A connector box on a robot's base has to keep out dust and splashes to IP54, and its lid comes off at every service.

The box's milled rim has an opening of 150 × 129 mm with 12 mm corners. The lid is flat steel, 4 mm thick, 178 × 158 mm with 6 mm corners, on the same centre. Six M5 screws hold it, at −81, 0 and +81 mm across and 70.5 mm above and below the centre. Design what seals the joint. The lid may stand 2 to 4 mm off the rim when it is tight. The halls are damp, and the parts are wiped down but not hosed. 300 a year.

The screws are up to 141 mm apart, so the seal must close on light pressure; hard rubber would bow the lid between them. I choose closed-cell foam, 3 mm thick, squeezed by 30 % to 2.1 mm. It follows small errors in both faces and takes up hardly any water.

The outline is the lid's and the opening is the box's, which leaves a band 14 mm wide at the sides and 14.5 mm above and below. The screws and their sleeves pass through the band in 7 mm holes. At least 2.5 mm of foam remains between each hole and the opening, so water that creeps along a thread still meets the seal.

Foam alone doesn't stop the lid at 2.1 mm: tightened screws crush it and pull the lid closer than the 2 mm allowed. So each hole takes a steel sleeve round its screw, 5.3 mm inside, 7 mm outside and 2.1 mm long; a 5.5 mm hole would pass only the screw. Six sleeves go with each gasket, and the screws are tightened to 2 N m against them.

It is one closed frame without joints, cut by laser from sheet. That needs no tool, which suits 300 a year.

CAD program (CadQuery, mm):

```python
"""Lid gasket. x runs across the box and y is the height above the base's underside, so the opening's centre lies at (0, 97.5); z = 0 lies on the box's rim."""

import cadquery as cq

GASKET = 3
BASE_PARTING = 18
BOX_WIDE = 180
BOX_TOP = 177
BOX_RIM = 15
BOX_MOUTH = (BOX_WIDE - 2 * BOX_RIM, BOX_TOP - BASE_PARTING - 2 * BOX_RIM, 12)
LID_SCREWS = [(y, z) for y in (-81, 0, 81) for z in (27, 168)]
SLEEVE_D = 7  # a steel sleeve round each M5 screw, 5.3 inside and 2.1 long, stops the lid
LID = (BOX_WIDE - 2, BOX_TOP - BASE_PARTING - 1, 6)
LID_MIDDLE = (BOX_TOP + BASE_PARTING) / 2


def rounded_plate(width, height, radius):
    return (
        cq.Workplane("XY", origin=(0, LID_MIDDLE, 0))
        .rect(width, height)
        .extrude(GASKET)
        .edges("|Z")
        .fillet(radius)
    )


sleeves = cq.Workplane("XY").pushPoints(LID_SCREWS).circle(SLEEVE_D / 2).extrude(GASKET)

gasket = rounded_plate(*LID).cut(rounded_plate(*BOX_MOUTH)).cut(sleeves)

result = gasket
```
